We need the striker for a desk bell, hidden inside the gong. It swings on a 3 mm pin in a slot 6 mm wide; take the pin's centre as zero. A vertical rod, 6.5 mm to the left, pushes it with a domed end of 5 mm radius, whose tip moves from 2 mm above zero to 1.5 mm below. The rod isn't attached.

To the right, it must hit a round of 2.5 mm radius on the gong's mouth, centred 30.6 mm out and 12 mm down. With the rod fully down it should stop about 1 mm short and fly the rest, so that a held button doesn't damp the note. Its own weight has to lift the rod and button, 0.07 N, back to the top. The stand's crown is 4 mm above zero, the counter 39 mm below, and a ring's inner edge lies 28.9 mm out and 23.2 mm down. Slaps put 50 N on it. Volume is 5,000 a year.

Weight at the end of an arm, in a shape nobody sees, suits a rough sand casting in brass CC754S. It is cast on its side and parted on its middle plane. Only the tail's flat, the hub's faces and the 3.2 mm hole are machined.

The tail's flat is level at half stroke, so 3.5 mm of push turns the piece 30°, with 15° of tilt each way. The head meets the gong at 32°, and the 2° between are the 1 mm of free flight.

The head is 17 mm across and weighs about 0.21 N. At rest the arm leans 17.5° outward, which puts the head 8.1 mm beyond the pin. The rod bears 8.1 mm on the other side, so it is lifted with about 0.2 N. The head clears the counter by over 5 mm and the ring by over 3 mm.

The hub is 5.5 mm wide, for 0.5 mm of side play. A 50 N push, 4.6 mm beyond the hub, bends the tail, 4.3 mm deep and 4.5 mm thick, to about 17 MPa.

The model, in CadQuery:

```python
"""Clapper. As at half stroke; its pivot is the z axis, its parting plane z = 0."""

from math import atan, cos, degrees, radians, sin, sqrt
import cadquery as cq

DRAFT, EDGE = 2, 0.2
CROWN_Z = 43
PIVOT_X, PIVOT_Z = 6.5, 39
STROKE = 3.5
ROD_HEAD_H = 2
ROD_DOME_R = 5
HANG, REACH, HEAD_D, HEAD_END_D, HEAD_DOME, HEAD_ROUND = 17.5, 32.5, 17, 16, 0.5, 1.5
HEAD_H = 11
HEAD_CONE = 3
ARM_W, ARM_T, TAIL_L, TAIL_H, TAIL_T, FLAT_FROM = 6.5, 4.5, 10, 4.5, 4.5, 3
KNUCKLE_D, KNUCKLE_W, KNUCKLE_HOLE_D = 7, 5.5, 3.2
TILT = degrees(atan(STROKE / 2 / PIVOT_X))
TAIL_TOP = (CROWN_Z - ROD_HEAD_H + ROD_DOME_R - PIVOT_Z) * cos(radians(TILT)) - PIVOT_X * sin(radians(TILT)) - ROD_DOME_R

lean = HANG + TILT

# Tail, knuckle and arm
clapper = (
    cq.Workplane("XY")
    .moveTo(-TAIL_L / 2, TAIL_TOP + EDGE - TAIL_H / 2)
    .rect(TAIL_L, TAIL_H)
    .extrude(TAIL_T / 2, taper=DRAFT)
    .moveTo(0, 0)
    .circle(KNUCKLE_D / 2)
    .extrude(KNUCKLE_W / 2, taper=DRAFT)
    .transformed(rotate=(0, 0, lean))
    .moveTo(0, -(REACH - HEAD_H / 2) / 2)
    .rect(ARM_W, REACH - HEAD_H / 2)
    .extrude(ARM_T / 2, taper=DRAFT)
    .mirror("XY", union=True)
    .cut(cq.Workplane("XY").cylinder(2 * KNUCKLE_W, KNUCKLE_HOLE_D / 2))
)

# The flat on which the rod bears
clapper = clapper.cut(
    cq.Workplane("XY")
    .box(TAIL_L, KNUCKLE_D, 2 * KNUCKLE_W)
    .translate((-FLAT_FROM - TAIL_L / 2, TAIL_TOP + KNUCKLE_D / 2, 0))
)

# Head
dome_r = ((HEAD_END_D / 2) ** 2 + HEAD_DOME**2) / (2 * HEAD_DOME)
dome_mid = HEAD_END_D / 4
outline = (
    cq.Workplane("XY")
    .moveTo(0, -REACH - HEAD_DOME)
    .threePointArc(
        (dome_mid, -REACH - HEAD_DOME + dome_r - sqrt(dome_r**2 - dome_mid**2)),
        (HEAD_END_D / 2, -REACH),
    )
    .threePointArc((HEAD_D / 2, HEAD_H / 2 - REACH), (HEAD_END_D / 2, HEAD_H - REACH))
    .lineTo(0, HEAD_H + HEAD_CONE - REACH)
    .close()
)
profile = cq.Sketch().face(outline.val()).vertices(">X").fillet(HEAD_ROUND)
head = (
    cq.Workplane("XY")
    .placeSketch(profile)
    .revolve(360, (0, 0, 0), (0, 1, 0))
    .rotate((0, 0, 0), (0, 0, 1), lean)
)

result = clapper.union(head)
```
